A round robot vacuum looks ahead with five small infrared boards and feels knocks through two microswitches. One carrier holds them all behind the moving bumper.

Datum: body centre on the floor, front toward −y, angles from the front.

- Supports: faces at z 34.5 with holes for 2.6 mm screws at (±18, −138.5) and (±120, −77.7).
- Boards: 22 × 12 mm, one central 2.2 mm screw each, at radius 140 and 0, ±25 and ±49°, undersides at z 47.
- Switches: seats at z 36.5, 2 mm holes at (88.6, −115.3) and (93.8, −111.4), and at (−86.4, −116.9) and (−81.2, −120.8). Each is pressed with about 0.5 N and held down from above by the shell.
- Room: the pressed bumper comes in to radius 150; posts stand inside radius 130.
- Indoor dust. 60,000 a year.

All seats face up and the loads are under a newton, so one ABS moulding that opens straight up and down does the job.

The base is a 2 mm arc from radius 131 to 149.5, which passes between the posts and the pressed bumper. Between a front support and an end support it spans about 119 mm. A rib 1.6 mm thick and 4 mm high along most of the inner edge makes the section more than five times as stiff as the flat strip.

Each board sits on a 5 mm boss up to z 47. A boss that slender would rock when its screw is driven, so a 1.6 mm radial fin runs through it and also supports the board.

The switches need no screws. They press on to 2.04 mm pegs, 5 mm high, and the shell keeps them there. The four support holes are 3 mm, clear of 2.6 mm screws.

The model, in CadQuery:

```python
"""Sensor rack."""

import math
import cadquery as cq

SIDES = (1, -1)  # left, right
WALL = 2
DRAFT = 0.6
FAR = 200  # beyond the body
PILOT_22 = 1.75
CLEAR_26 = 3.0
RIB_ANGLES = (13.5, 37, 57, 86)
RACK_Z, EYE_Z, EYE_R, EYE_ANGLES = 34.5, 47, 140, (0, 25, -25, 49, -49)
RACK_POSTS = [(s * 18, -138.5) for s in SIDES]
SWITCH_ANGLE = RIB_ANGLES[1]
SWITCH_R = 145.4
SWITCH_PITCH = 6.5
HOUSING_EARS = [(100.3, 29), (100.3, -29), (120, -77.7)]


def sin(a):
    return math.sin(math.radians(a))


def cos(a):
    return math.cos(math.radians(a))


def lead_in(d, size=0.3):
    """A cutter that chamfers the mouth of a hole, which runs down from the origin."""
    return cq.Solid.makeCone(d / 2 + size, d / 2 - 0.1, size + 0.1, cq.Vector(0, 0, 0), cq.Vector(0, 0, -1))


def ahead(angle, r):
    """A point at that angle from the front, toward the left."""
    return r * sin(angle), -r * cos(angle)


def bumper_switch(side):
    return (
        cq.Location((*ahead(side * SWITCH_ANGLE, SWITCH_R), RACK_Z + WALL))
        * cq.Location((0, 0, 0), (0, 0, 1), 180 + side * SWITCH_ANGLE)
        * cq.Location((-4.6, 0, 0))
    )


def switch_pegs(place):
    return [(place * cq.Location((s * SWITCH_PITCH / 2, 0, 0))).toTuple()[0][:2] for s in SIDES]


def make_sensor_rack():
    ends = [(s * HOUSING_EARS[2][0], HOUSING_EARS[2][1]) for s in SIDES]
    top = RACK_Z + WALL
    height = EYE_Z - top
    slope = math.tan(math.radians(DRAFT))

    # plate with its screw holes
    back = ends[0][1] + 3.8
    span = cq.Workplane("XY", origin=(0, (back - FAR) / 2, RACK_Z - 1)).rect(2 * FAR, back + FAR).extrude(WALL + 2)
    body = cq.Workplane("XY", origin=(0, 0, RACK_Z)).circle(149.5).circle(131).extrude(WALL).intersect(span)
    holes = (
        cq.Workplane("XY", origin=(0, 0, RACK_Z - 1))
        .pushPoints(ends + RACK_POSTS)
        .circle(CLEAR_26 / 2)
        .extrude(WALL + 2)
    )
    body = body.cut(holes)

    # lip along the inner edge
    lip_span = cq.Workplane("XY", origin=(0, -FAR / 2, top)).rect(200, FAR).extrude(4, taper=DRAFT)
    lip = (
        cq.Workplane("XZ")
        .polyline([(131, top), (132.6, top), (132.6 - 4 * slope, top + 4), (131 + 4 * slope, top + 4)])
        .close()
        .revolve(360, (0, 0), (0, 1))
        .intersect(lip_span)
    )
    body = body.union(lip)

    # ribs and screw bosses of the eyes
    eyes = [ahead(a, EYE_R) for a in EYE_ANGLES]
    for a in EYE_ANGLES:
        rib = (
            cq.Workplane("XY", origin=(0, -EYE_R + 1.5, top))
            .rect(1.6, 13)
            .extrude(height, taper=DRAFT)
            .rotate((0, 0, 0), (0, 0, 1), a)
        )
        body = body.union(rib)
    for x, y in eyes:
        body = body.union(cq.Workplane("XY", origin=(x, y, top)).circle(2.5).extrude(height, taper=DRAFT))

    pilot = cq.Solid.makeCone(
        PILOT_22 / 2, PILOT_22 / 2 - height * slope, height, cq.Vector(0, 0, 0), cq.Vector(0, 0, -1)
    )
    for x, y in eyes:
        for cutter in (pilot, lead_in(PILOT_22)):
            body = body.cut(cq.Workplane(obj=cutter).translate((x, y, EYE_Z)))

    # pegs of the bumper switches
    for s in SIDES:
        pegs = (
            cq.Workplane("XY", origin=(0, 0, top))
            .pushPoints(switch_pegs(bumper_switch(s)))
            .circle(2.04 / 2)
            .extrude(5)
        )
        body = body.union(pegs)
    return body


result = make_sensor_rack()
```
